The floor of a 4.2 kg indoor teaching robot, 40 a year, carries its panels, boards and four wheel drives. From its centre, x rearward and mirrored in y unless signed, M3 panel screws come at (±43.5, 80), (124.5, 62), (−111, 66), (115, 45.2) and 3 mm pegs at (±25, 87), (−124.1, 45), (135.5, 50.5), (135, 24); drives have M3 screws at (±57.5, 75.5), (±104.5, 75.5) and pegs 8 mm further out. Board studs are M3 at (4, 0), (56, 0), (4, 66), (56, 66), (−110, +10), (−68, −10) and M2.5 at (−55.5, +48.5), (−6.5, +48.5), (−55.5, −9.5), (−6.5, −9.5); 36.8 mm gearboxes lie at x ±81, y 65 to 89, axes 18.5 mm above the plate, between wheels 210 mm apart, and hands must come in from below at (−31, +57) for a memory card and at (−18, −59) for sockets.

Everything here is a hole in a flat sheet, so I cut it by laser from 3 mm acrylic, which also insulates the boards. The outline is a 300 mm circle cut to 184 mm across. It holds the outermost peg, 144.6 mm from the centre, and leaves 13 mm to each wheel.

The gearboxes are the tight spot: their undersides are only 18.5 − 18.4 = 0.1 mm above the sheet. A 12 mm slot under each one, running 47 mm in from the edge, raises the gap to 1.1 mm and lets air reach the motor.

M3 screws and pegs share one hole size, 3.4 mm, which gives the pegs room for scatter between two prints. The M2.5 studs get 3 mm holes, the smallest that our cutter makes in this sheet. Two windows of 28 × 34 mm admit fingers to the card and the sockets, and their 10 mm corner radii keep cracks from starting there.

The model, in CadQuery:

```python
"""Bottom plate."""

import cadquery as cq

M3_CLEAR = 3.4
WHEELBASE = 162
PLATE_T, PLATE_R, PLATE_HALF = 3, 150, 92
SIDE_POST, NOSE_POST, REAR_POST = (43.5, 80), (-111, 66), (124.5, 62)
SIDE_PEG, NOSE_PEG_Y, CORNER_PEG, BAY_PEG = (25, 87), 45, (135.5, 50.5), (135, 24)
MOTOR_Y = 89
FOOT_X = 23.5
FOOT_SCREW_AT = -13.5
FOOT_PEG_AT = -5.5
VENT_L = 47
VENT_W = 12
CAMERA_X = -164
CAMERA_DEEP = 38
BULKHEAD_T = 3.8
BAY_FOOT_X = 115
BAY_SCREW_Y = 45.2
MAIN_X = 30
MAIN_HOLES = (52, 66)
COMPUTER_X = -31
COMPUTER_Y = 7.5
COMPUTER_HOLES = ((-24.5, 41), (24.5, 41), (-24.5, -17), (24.5, -17))
CONVERTER_X = -89
CONVERTER_HOLES = ((-21, 10), (21, -10))
CARD_WINDOW, PORT_WINDOW, WINDOW_W, WINDOW_L, WINDOW_CORNER = (COMPUTER_X, 57), (-18, -59), 28, 34, 10  # in the bottom plate: at the memory card, and at the network and USB sockets
SIDES = (-1, 1)


def on_axles(at):
    """The places of the two bracket feet at each wheel, this far out from the motor."""
    return [(end * WHEELBASE / 2 + k * FOOT_X, side * (MOTOR_Y + at)) for end in SIDES for side in SIDES for k in SIDES]


SIDE_POSTS = [(end * SIDE_POST[0], side * SIDE_POST[1]) for side in SIDES for end in SIDES]
NOSE_POSTS = [(NOSE_POST[0], side * NOSE_POST[1]) for side in SIDES]
REAR_POSTS = [(REAR_POST[0], side * REAR_POST[1]) for side in SIDES]
BAY_FEET = [(BAY_FOOT_X, side * BAY_SCREW_Y) for side in SIDES]
PANEL_FEET = SIDE_POSTS + REAR_POSTS + NOSE_POSTS + BAY_FEET
BULKHEAD_X = CAMERA_X + CAMERA_DEEP
SIDE_PEGS = [(end * SIDE_PEG[0], side * SIDE_PEG[1]) for side in SIDES for end in SIDES]
NOSE_PEGS, CORNER_PEGS, BAY_PEGS = ([(x, side * y) for side in SIDES] for x, y in ((BULKHEAD_X + BULKHEAD_T / 2, NOSE_PEG_Y), CORNER_PEG, BAY_PEG))
BRACKET_FEET, BRACKET_PEGS = on_axles(FOOT_SCREW_AT), on_axles(FOOT_PEG_AT)
MAIN_SEATS = [(MAIN_X + i * MAIN_HOLES[0] / 2, k * MAIN_HOLES[1]) for i in SIDES for k in (-1, 0, 1)]
M3_STANDOFFS = MAIN_SEATS + [(CONVERTER_X + x, y) for x, y in CONVERTER_HOLES]
M25_STANDOFFS = [(COMPUTER_X + x, COMPUTER_Y + y) for x, y in COMPUTER_HOLES]

# the card comes out, and a network or USB lead goes in, with the body shut
windows = (
    cq.Workplane("XY")
    .pushPoints([CARD_WINDOW, PORT_WINDOW])
    .rect(WINDOW_W, WINDOW_L)
    .extrude(PLATE_T)
    .edges("|Z")
    .fillet(WINDOW_CORNER)
)

# air for the motors, and room under their gearboxes; open to the edge behind each wheel
vents = (
    cq.Workplane("XY")
    .rarray(WHEELBASE, 2 * PLATE_HALF, 2, 2)
    .slot2D(2 * VENT_L, VENT_W, 90)
    .extrude(PLATE_T)
)

plate = (
    cq.Workplane("XY")
    .circle(PLATE_R)
    .extrude(PLATE_T)
    .intersect(cq.Workplane("XY").rect(3 * PLATE_R, 2 * PLATE_HALF).extrude(PLATE_T))
    .pushPoints(PANEL_FEET + M3_STANDOFFS + BRACKET_FEET)
    .circle(M3_CLEAR / 2)
    .cutBlind(PLATE_T)
    .pushPoints(SIDE_PEGS + NOSE_PEGS + CORNER_PEGS + BAY_PEGS + BRACKET_PEGS)
    .circle(M3_CLEAR / 2)
    .cutBlind(PLATE_T)
    .pushPoints(M25_STANDOFFS)
    .circle(PLATE_T / 2)  # the smallest hole that this sheet takes
    .cutBlind(PLATE_T)
    .cut(windows)
    .cut(vents)
)

result = plate
```
